One million of these a year go on the outside of toy tanks, as the visible face of a track's wheels, and each should pass for a heavy wheel with a bolted hub. Measured outward from the face of the frame's bearing, a knurled 2 mm steel axle ends at 4.75 mm, the bearing lies in a 5.4 mm recess, and the frame's ribs beyond that recess stand up to 2.45 mm. Above the third wheel of each track a dummy spring on the frame stands 3.5 mm high, 15 mm from the axle. The next axle is 32.3 mm away with the same wheel on it, and the floor is 19 mm below; the wheel turns with its axle at about 1,000 rpm in water and sand, carries no weight, and must stay on when a child pulls it with 70 N.

Nothing rolls on this wheel, so grip on the axle and looks decide it. I mould it in ABS and press it on. The bore is 1.975 mm and holds about 3.7 mm of knurl behind its lead-in, so 70 N means 70 / (π x 2 x 3.7) = 3.0 MPa of shear at the bore. A smooth seat won't hold that for long: 0.025 mm of interference presses the stem on the steel with 0.0125 x 2,200 / 1.78 = 15 MPa, which at a friction of 0.2 grips with 3.1 MPa, or 72 N, when new and with about half, 36 N, once the ABS has relaxed. So I ask the axle's designer for a 30 degree cross knurl with 90 degree grooves, rolled on the axle's last 4 mm, with crests at 2.08 mm. They bite 0.05 mm into the bore, pass the frame's 2.2 mm bearing and end up outside it. Rolling leaves the mean diameter at 2 mm, so the stem presses as hard as on smooth steel, but to come off it has to climb the crests, which rise 1 in 2 along the axle. That lifts the friction from 0.2 to (0.2 + 0.5) / (1 - 0.2 x 0.5) = 0.78, and the relaxed grip to 36 x 0.78 / 0.2 = 140 N if the ABS closes in behind every crest; a third of them is just enough for 70 N. Aged wheels must still stand the 70 N pull. The bore is blind: 1.3 mm of plastic covers the axle's end, and no steel shows.

The hub's stem is 4.8 mm across, slim enough for the bearing's recess, and leaves 0.25 mm of end play. The rim's back starts 0.3 mm clear of the frame's ribs. Pushed in, it keeps 0.05 mm, which the axle's tilt in its bearings can use up, so it may brush them.

At 28.1 mm diameter the wheel leaves 4.2 mm to its neighbour, 5 mm to the floor and about 1 mm to the dummy spring. The face is a dished web, about 1.4 mm thick, between a raised hub and rim. Four curved slots and six dimples suggest spokes and bolts. They are shallow and don't go through, so the tool needs no shut-offs there.

CAD program (CadQuery, mm):

```python
"""Road wheel. z = 0 is the inner end of its stem, 0.25 mm outward of the bearing's face, and z points outward.

AXLE_X and ROAD_WHEEL_X are measured from the tank's middle.
"""

import math
import cadquery as cq

AXLE_D = 2
AXLE_X = 40.6
AXLE_L = 28
KNURLED = 0.025  # interference with the mean of the axle's knurl, whose crests stand at 2.08
ROAD_WHEEL_X = 64.1
ROAD_WHEEL_SECTION = [(0, 5.8), (3.5, 5.8), (3.8, 5.5), (3.9, 4.7), (5.3, 4.7), (5.8, 3.9), (7, 3.9), (11.9, 4.7), (12.3, 5.4), (14, 5.4), (14.05, 2.5),
                      (12.6, 2.5), (12.3, 3.3), (7, 2.5), (4.6, 2.5), (4.2, 3.2), (2.5, 3.2), (2.4, 0), (0, 0)]
WHEEL_SLOTS, WHEEL_BOLTS, RIM_BLEND = 4, 6, 0.6


def wheel_slot(radius, width, angle, z, depth):
    """A curved slot with square ends, centred on +x."""
    inner, outer = radius - width / 2, radius + width / 2
    c, s = math.cos(math.radians(angle / 2)), math.sin(math.radians(angle / 2))
    return (
        cq.Workplane("XY", origin=(0, 0, z))
        .moveTo(inner * c, -inner * s)
        .lineTo(outer * c, -outer * s)
        .threePointArc((outer, 0), (outer * c, outer * s))
        .lineTo(inner * c, inner * s)
        .threePointArc((inner, 0), (inner * c, -inner * s))
        .close()
        .extrude(depth)
    )


def wheel_blank(section):
    """A wheel's section turned about its axle, with both edges of its rim blended."""
    face = max(z for r, z in section if r > 10)
    return (
        cq.Workplane("XZ")
        .polyline(section)
        .close()
        .revolve(360, (0, 0, 0), (0, 1, 0))
        .edges("%CIRCLE")
        .filter(lambda e: e.radius() > 10 and abs(e.Center().z - face) < 0.01)
        .fillet(RIM_BLEND)
    )


wheel = wheel_blank(ROAD_WHEEL_SECTION)

slot = wheel_slot(10, 2.2, 60, 3.95, 2)
for k in range(WHEEL_SLOTS):
    wheel = wheel.cut(slot.rotate((0, 0, 0), (0, 0, 1), 360 * (k + 0.5) / WHEEL_SLOTS))

bolts = cq.Workplane("XY", origin=(0, 0, 5.45)).polarArray(2.5, 0, 360, WHEEL_BOLTS).circle(0.5).extrude(1)
axle_hole = cq.Workplane("XY").circle((AXLE_D - KNURLED) / 2).extrude(AXLE_X + AXLE_L - ROAD_WHEEL_X)
lead_in = cq.Workplane("XY").circle((AXLE_D + 0.5) / 2).extrude(0.5, taper=30)

result = wheel.cut(bolts).cut(axle_hole).cut(lead_in)
```
